The soft nose of an automatic vehicle in public corridors. It must press a switching mat when it meets someone, and yield while the vehicle stops.

Datum: outer face of its steel back plate, y = 0, forward positive; floor z = 0.
- Back plate: z = 40 to 88, straight to x = ±207, then 73° round corners of radius 90.5. The mat on it is 4 mm thick, z = 40 to 65.
- Ledge: 330 mm wide, reaches y = 40, top z = 35.
- Body skin: 4.5 mm behind the plate, x = ±293.
- Side safety edges: outer faces x = ±303, beginning at y = -69.
- A display from z = 103 must stay visible.
- Ramps raise the floor by 25 mm under the nose.
- 845 kg, creeping at 0.3 m/s, braked at 1.4 m/s² after 0.1 s.
- Room ahead: 238 mm.
- Wiped with disinfectant. 200 a year.

Stopping from 0.3 m/s takes 0.3 × 0.1 + 0.3²/(2 × 1.4) = 0.062 m, or 62 mm. The foam reaches 147 ahead of the plate and 107 ahead of the ledge, so it has to shrink by little more than half after the mat trips.

It is polyurethane foam with an integral skin. The skin forms against the mould, so the part can be wiped and needs no cover. A simple mould pays at 200 a year, since cut foam would have to be coated by hand.

It is 606 wide, level with the side edges, and its wings end 2 short of them. Corners of radius 130 push a leg aside. The underside lies at 30, above the ramp. The top is at 95, below the display, and falls to 80 at the nose. Outer edges are rounded by 8.

The back has recesses for plate, mat and ledge. The foam stands on the ledge and can be bonded to the plate above the mat, so the mat carries no weight.

CAD program (FreeCAD, mm):

```python
"""Bumper. Integral polyurethane foam, whose washable skin forms against the mould.
It stands on the carrier's ledge, and is bonded to that and to the back plate above the switching mat, which it only touches.
Drawn at its place on the vehicle: forward is -y, and the back plate's outer face lies at y = -712. The floor is z = 0."""

import math
import FreeCAD as App
import Part
from FreeCAD import Vector

LENGTH = 1423
COVER_W = 594
COVER_R = 90
CLEARANCE = 30
CORNER_X, CORNER_Y = COVER_W / 2 - COVER_R, LENGTH / 2 - COVER_R
SKIN_R = 86
SKIN_X, SKIN_Y = CORNER_X + SKIN_R, CORNER_Y + SKIN_R
SLOT_Z = 132
SLOT_Y = 611
BUMPER_W, BUMPER_Y, BUMPER_WING_Y, BUMPER_R, BUMPER_TOP, BUMPER_NOSE = 606, 859, 645, 130, 95, 80
BUMPER_EDGE_R, BUMPER_GAP = 8, 2
FLOOR_Y = 703
CARRIER_T = 4
CARRIER_Z = 40
CARRIER_TOP = 88
CARRIER_WRAP = 73
CARRIER_R, LEDGE, LEDGE_Z = SKIN_R + 0.5 + CARRIER_T, (330, 40), CLEARANCE + 1
MAT_T = 4
MAT_TOP = CARRIER_Z + 25


def polar(r, angle):
    return r * math.cos(math.radians(angle)), r * math.sin(math.radians(angle))


def middle_tangent(edge):
    return edge.tangentAt((edge.FirstParameter + edge.LastParameter) / 2)


def prism(points, direction):
    """A straight-edged profile through points, extruded."""
    return Part.Face(Part.makePolygon(points + points[:1])).extrude(direction)


def block(xs, ys, zs, radius=0):
    """A box between limits, its upright edges rounded. One number stands for minus to plus."""
    (x0, x1), (y0, y1), (z0, z1) = (sorted(v) if isinstance(v, tuple) else (-v, v) for v in (xs, ys, zs))
    box = Part.makeBox(x1 - x0, y1 - y0, z1 - z0, Vector(x0, y0, z0))
    if radius:
        box = box.makeFillet(radius, [e for e in box.Edges if abs(middle_tangent(e).z) > 0.5])
    return box


def nose_band(inner, outer, angle, zs):
    """A band between two radii that crosses the front end and goes so many degrees round both corners."""
    u, v = polar(2 * outer, angle)
    ring = block(CORNER_X + outer, CORNER_Y + outer, zs, outer).cut(
        block(CORNER_X + inner, CORNER_Y + inner, zs, inner))
    half = [(CORNER_X, -CORNER_Y), (CORNER_X + v, -CORNER_Y - u), (CORNER_X + v, -BUMPER_Y)]
    corners = half + [(-x, y) for x, y in half[::-1]]
    sector = prism([Vector(x, y, zs[0]) for x, y in corners], Vector(0, 0, zs[1] - zs[0]))
    return ring.common(sector)


def make_bumper_seats():
    """The room that carrier, switching mat and ledge take in the foam"""
    carrier = nose_band(SKIN_R - 20, CARRIER_R, CARRIER_WRAP + 7, (10, CARRIER_TOP + 1))
    mat = nose_band(SKIN_R - 20, CARRIER_R + MAT_T, CARRIER_WRAP + 7, (10, MAT_TOP + 1))
    ledge = block(LEDGE[0] / 2 + 4, (-CORNER_Y - CARRIER_R - LEDGE[1] - 2, -FLOOR_Y), (10, LEDGE_Z + CARRIER_T), 4)
    return carrier.fuse(mat).removeSplitter().fuse(ledge).removeSplitter()


seats = make_bumper_seats()

crown = BUMPER_R - BUMPER_Y
plan = block(BUMPER_W / 2, (-BUMPER_Y, -BUMPER_WING_Y), (CLEARANCE, CLEARANCE + BUMPER_TOP))
plan = plan.makeFillet(BUMPER_R, [e for e in plan.Edges
                                  if abs(middle_tangent(e).z) > 0.5 and e.CenterOfMass.y < -BUMPER_Y + 1])

side = [(-SLOT_Y, 0), (-SLOT_Y, BUMPER_TOP), (crown, BUMPER_TOP), (-BUMPER_Y - 1, BUMPER_NOSE), (-BUMPER_Y - 1, 0)]
side = prism([Vector(-BUMPER_W, y, z) for y, z in side], Vector(2 * BUMPER_W, 0, 0))
side = side.makeFillet(300, [e for e in side.Edges
                             if e.CenterOfMass.distanceToPoint(Vector(0, crown, BUMPER_TOP)) < 0.1])

part = plan.common(side).removeSplitter()

# the rims of top and underside, without the seams that cross the top from side to side
rims = [e for e in part.Edges
        if e.CenterOfMass.y < -BUMPER_WING_Y - 1
        and abs(middle_tangent(e).z) < 0.5
        and e.Length < BUMPER_W - BUMPER_R]
part = part.makeFillet(BUMPER_EDGE_R, rims)

part = part.cut(block(SKIN_X + BUMPER_GAP, SKIN_Y + BUMPER_GAP, (0, SLOT_Z), SKIN_R + BUMPER_GAP))
part = part.cut(seats)

result = part.removeSplitter()
Part.show(result)
```
